Index fingers work two push keys on the shoulders of a toy transmitter. Design the key: two a set, 400,000 a year.

Zero is the case's outer face at the seam, positive outward.

- Window: 15.6 × 7.0 mm with 2.2 mm corner radii, in a wall 1.6 mm thick. The seam runs along the window's middle, and the wall leans inward by 3° to either side of it. Half of it lies in each half of the case, so the key can be in place before the case closes.
- Switch: a plunger 2.4 mm square in the window's centre, its tip at -0.8 mm. It travels 1 mm inward and springs back. The switch's body begins at -4.8 mm.

The key must still be felt above the case when pressed, must not be pulled out through the window, and must not rattle. It is used indoors and out, by children.

The visible part is 15 × 6.4 mm, which leaves 0.3 mm to the window all round. It stands 2.4 mm out, so 1.4 mm remains when pressed.

Behind the wall a flange of 17.4 × 7.6 mm stops the key from being pulled out. The flange is larger than the window, so the key goes in before the case closes. It sits 0.5 mm clear of the wall at the seam and 0.3 mm at its long edges, where the wall leans in, which leaves the switch's own spring to set the rest position. The key's back is at -3.3 mm and keeps 0.5 mm from the switch's body at full travel.

A socket 2.35 mm square and 2.5 mm deep presses on the plunger, so nothing rattles and no fastener is needed.

The piece is moulded in ABS. Two pockets from behind, and a round hole above the socket, bring the face and the outer walls beside the pockets to about 1.2 mm. Between that hole and the key's long sides 2.2 mm of plastic remains, nearly twice the face's thickness, so the middle of the face can sink slightly. The key works all the same; the mould needs a fine texture on the face to hide the mark.

The part in CadQuery (millimetres):

```python
"""Shoulder key."""

import math
import cadquery as cq

PRESS = 0.05
SHOULDER_L = 15
SHOULDER_W = 6.4
SHOULDER_FLANGE_Z = -2.1
SHOULDER_BACK = 3.3
PLUNGER = 2.4


def tan(degrees):
    return math.tan(math.radians(degrees))


def post(d, tip, root, draft=0.7):
    """A round boss or cored hole along z: d across at its tip, wider toward its root."""
    height = abs(root - tip)
    return (
        cq.Workplane("XY", origin=(0, 0, root))
        .circle(d / 2 + height * tan(draft))
        .extrude(tip - root, taper=draft)
    )


def drafted(sketch, root, tip, draft, points=((0, 0),)):
    """A sketch at height root, drawn up or down to tip, narrowing by draft."""
    return (
        cq.Workplane("XY", origin=(0, 0, root))
        .pushPoints(points)
        .placeSketch(sketch)
        .extrude(tip - root, taper=draft)
    )


def oblong(length, width, radius):
    return cq.Sketch().rect(length, width).vertices().fillet(radius)


def make_shoulder_key():
    """Rate and flip key, pushed on the switch's square plunger. Its z points out of the case, from the case's outer face at the seam."""
    key = drafted(oblong(SHOULDER_L, SHOULDER_W, 2), SHOULDER_FLANGE_Z, 2.4, 1)
    key = key.faces(">Z").edges().fillet(1)
    flange = drafted(oblong(SHOULDER_L + 2.4, SHOULDER_W + 1.2, 2), SHOULDER_FLANGE_Z, -SHOULDER_BACK, 2)
    pockets = drafted(
        oblong(3.8, SHOULDER_W - 2.4, 0.8), -SHOULDER_BACK, 1.2, 1, [(-4.4, 0), (4.4, 0)]
    )
    socket = (
        cq.Workplane("XY", origin=(0, 0, -SHOULDER_BACK))
        .rect(PLUNGER - PRESS, PLUNGER - PRESS)
        .extrude(2.5)
    )
    return (
        key.union(flange)
        .cut(pockets)
        .cut(socket)
        .cut(post(1.8, 1.2, 2.5 - SHOULDER_BACK, 1))
    )


result = make_shoulder_key()
```
